This wheel drives the rubber track of a 132 kg slope mower.

Datum: the track's middle plane, on the shaft's axis.

- Track: 64 mm pitch, inner face running at a radius of 97 mm, eleven links to a turn. Its pockets are 9 mm deep and about 21 wide; along the track they measure 30 mm at the mouth and 20 at the floor.
- Guide horns on both sides of the pockets stand 28 mm apart and reach 28 mm inward.
- Gearbox shaft: 25 mm, with an 8 x 7 x 45 key. Its shoulder is 37 mm inboard, its end 9.5 mm outboard, with an M8 thread in the end for a retaining screw.
- Torque: 62 Nm lasting, 100 Nm peak, both ways.
- Grit, wet grass and stones between track and wheel.
- Number: 1,200 a year.

Eleven teeth, spokes and a long hub would mean much milling from solid. At 1,200 a year a sand casting brings them nearly free, and ductile iron takes knocks from stones. The mould parts at the middle plane, with 2 degrees of draft both ways.

The teeth stand 7 mm high and 17 wide, with room all round in the pockets, so they stay as cast. The rim is 24 mm wide and leaves 2 mm to each horn.

Three spokes, 44 x 9 mm, leave large windows for mud. At 100 Nm the track pulls 893 N, which bends each spoke to about 8 MPa.

The hub reaches 37 mm inboard to the shaft's shoulder. The key then bears on 41 mm of flank: 8,000 N over 123 mm2 is 65 MPa at the peak. Bore, hub ends and a 34 mm recess for the retaining screw's washer are turned, and the keyway is broached.

CAD program (CadQuery, mm):

```python
"""Sprocket."""

from math import acos, asin, atan2, cos, degrees, dist, pi, radians, sin, tan
import cadquery as cq

LINKS = 32
LUG_H = 18
CARCASS = 18
FIRST_HORN_Y = 338
PATH_Z = LUG_H + CARCASS
BEAM_Y = 30
IDLER_R = 85
AXLE_SPAN = 320
IDLER_Z = PATH_Z + IDLER_R
RIM_W = 24
SPROCKET_Y, SPROCKET_Z, ROOT_R, TIP_R, TEETH, SPOKES = -168, 300, 97, 104, 11, 3
SPROCKET_HUB_R, SPROCKET_HUB, SPROCKET_RECESS_D, SPROCKET_FLOOR = 27, 17, 34, 10
SPROCKET_HUB_IN = 37
SPROCKET_RIM, SPOKE_T, SPOKE_W, TOOTH_T, CAST_DRAFT = (77, 89), 9, 44, 17, 2
OUTPUT_D = 25
KEY_W = 8
KEY_TOP = 15.8


def polar(r, angle, about=(0, 0)):
    return about[0] + r * cos(radians(angle)), about[1] + r * sin(radians(angle))


def heading(a, b):
    return degrees(atan2(b[1] - a[1], b[0] - a[0]))


def turn_at(a, b, c):
    """Degrees by which the way a-b-c turns left at b."""
    return (heading(b, c) - heading(a, b) + 180) % 360 - 180


def closed(arcs, plane="XY"):
    """A closed wire from corners (point,) and arcs (start, middle, end), with straight lines between."""
    here = arcs[0][0]
    wire = cq.Workplane(plane).moveTo(*here)
    for arc in arcs:
        if dist(here, arc[0]) > 1e-6:
            wire = wire.lineTo(*arc[0])
        if len(arc) == 3:
            wire = wire.threePointArc(arc[1], arc[2])
        here = arc[-1]
    return wire.close()


def outline(points, plane="XY"):
    """A polygon; a third number rounds that corner."""
    arcs = []
    for a, b, c in zip(points[-1:] + points[:-1], points, points[1:] + points[:1]):
        if len(b) == 2:
            arcs.append((b,))
            continue
        turn, way = turn_at(a, b, c), heading(a, b)
        left = 90 if turn > 0 else -90
        start = polar(-b[2] * tan(radians(abs(turn) / 2)), way, b)
        centre = polar(b[2], way + left, start)
        arcs.append((start, polar(b[2], way - left + turn / 2, centre), polar(b[2], way - left + turn, centre)))
    return closed(arcs, plane)


def normals(circles):
    """For each circle (u, v, r), anticlockwise: the outward direction of the tangent that leaves it for the next."""
    return [heading(a, b) - degrees(acos((a[2] - b[2]) / dist(a[:2], b[:2]))) for a, b in zip(circles, circles[1:] + circles[:1])]


def wrap(circles):
    """A string laid anticlockwise round circles (u, v, r)."""
    out, arcs = normals(circles), []
    for c, start, end in zip(circles, out[-1:] + out[:-1], out):
        sweep = (end - start) % 360
        arcs.append(tuple(polar(c[2], start + sweep * k / 2, c) for k in range(3)))
    return closed(arcs)


TRACK_WHEELS = [(BEAM_Y + AXLE_SPAN, IDLER_Z, IDLER_R), (SPROCKET_Y, SPROCKET_Z, ROOT_R), (BEAM_Y - AXLE_SPAN, IDLER_Z, IDLER_R)]
TRACK_NORMALS = normals(TRACK_WHEELS)
TRACK_INSIDE = wrap(TRACK_WHEELS).val().Length()
CORD = (LINKS * ROOT_R - TEETH * TRACK_INSIDE / (2 * pi)) / (TEETH - LINKS)  # depth of the cords, where links and teeth have one pitch
TRACK_PITCH = 2 * pi * (ROOT_R + CORD) / TEETH


def on_track(links):
    """Point (y, z) of the track's inner face and its outward direction, so many links anticlockwise from the first horn."""
    s = (FIRST_HORN_Y - TRACK_WHEELS[0][0] + links * TRACK_PITCH) % (LINKS * TRACK_PITCH)
    for k, wheel in enumerate(TRACK_WHEELS):
        start, end, after = TRACK_NORMALS[k - 1], TRACK_NORMALS[k], TRACK_WHEELS[(k + 1) % 3]
        arc = radians((end - start) % 360) * (wheel[2] + CORD)
        if s <= arc:
            angle = start + degrees(s / (wheel[2] + CORD))
            return polar(wheel[2], angle, wheel), angle
        run = dist(polar(wheel[2], end, wheel), polar(after[2], end, after))
        if s - arc <= run:
            return polar(s - arc, end + 90, polar(wheel[2], end, wheel)), end
        s -= arc + run


TOOTH_PHASE = next(angle for point, angle in map(on_track, [k + 0.5 for k in range(LINKS)]) if abs(dist(point, (SPROCKET_Y, SPROCKET_Z)) - ROOT_R) < 1e-6)
SPOKE_PHASE = 50


def turned(profile):
    """A piece turned about z from its half section (r, z)."""
    return outline(profile, "XZ").revolve(360, (0, 0, 0), (0, 1, 0))


def drafted(profile, h, angle):
    """A profile on z = 0, drawn h up and down, its walls leaning in by the angle."""
    return profile.extrude(h, taper=angle).mirror("XY", union=True)


def spoke_window():
    """The opening between two spokes, with rounded corners."""
    r_in, r_out = SPROCKET_HUB_R + 11, SPROCKET_RIM[0] - 5
    middle = SPOKE_PHASE + 180 / SPOKES
    spread_in, spread_out = (180 / SPOKES - degrees(asin(SPOKE_W / 2 / r)) for r in (r_in, r_out))
    a, b = polar(r_in, middle - spread_in), polar(r_out, middle - spread_out)
    c, d = polar(r_out, middle + spread_out), polar(r_in, middle + spread_in)
    return (
        cq.Sketch()
        .segment(a, b)
        .arc(b, polar(r_out, middle), c)
        .segment(c, d)
        .arc(d, polar(r_in, middle), a)
        .assemble()
        .vertices()
        .fillet(11)
    )


def sprocket_blank():
    """The sprocket as cast, parted at z = 0."""
    lean, (rim_in, rim_out) = tan(radians(CAST_DRAFT)), SPROCKET_RIM
    half = lambda end: [(0, end), (SPROCKET_HUB_R - end * lean, end), (SPROCKET_HUB_R, SPOKE_T / 2, 5), (rim_in - 1, SPOKE_T / 2, 3),
                        (rim_in, RIM_W / 2, 1.5), (rim_out - 1, RIM_W / 2, 1.5), (rim_out + 1, TOOTH_T / 2, 2.5), (ROOT_R - TOOTH_T / 2 * lean, TOOTH_T / 2)]
    blank = turned([(p[0], -p[1], *p[2:]) for p in half(SPROCKET_HUB_IN)] + [(ROOT_R, 0)] + half(SPROCKET_HUB)[::-1])
    tooth = drafted(outline([(rim_out + 4, -15), (TIP_R, -8, 3), (TIP_R, 8, 3), (rim_out + 4, 15)]), TOOTH_T / 2, CAST_DRAFT)
    for k in range(TEETH):
        blank = blank.union(tooth.rotate((0, 0, 0), (0, 0, 1), TOOTH_PHASE + k * 360 / TEETH))
    window = drafted(cq.Workplane("XY").placeSketch(spoke_window()), SPOKE_T / 2 + 1, -CAST_DRAFT)
    for k in range(SPOKES):
        blank = blank.cut(window.rotate((0, 0, 0), (0, 0, 1), k * 360 / SPOKES))
    return blank


def keyway(width, to, length):
    """A broached keyway along z, toward +x."""
    return cq.Workplane("XY").box(to, width, 2 * length, centered=(False, True, True))


r = OUTPUT_D / 2
bore = turned([(0, -SPROCKET_HUB_IN), (r + 0.8, -SPROCKET_HUB_IN), (r, 0.8 - SPROCKET_HUB_IN), (r, SPROCKET_FLOOR), (SPROCKET_RECESS_D / 2, SPROCKET_FLOOR),
               (SPROCKET_RECESS_D / 2, SPROCKET_HUB), (0, SPROCKET_HUB)])

result = sprocket_blank().cut(bore).cut(keyway(KEY_W, KEY_TOP, SPROCKET_HUB_IN))
```
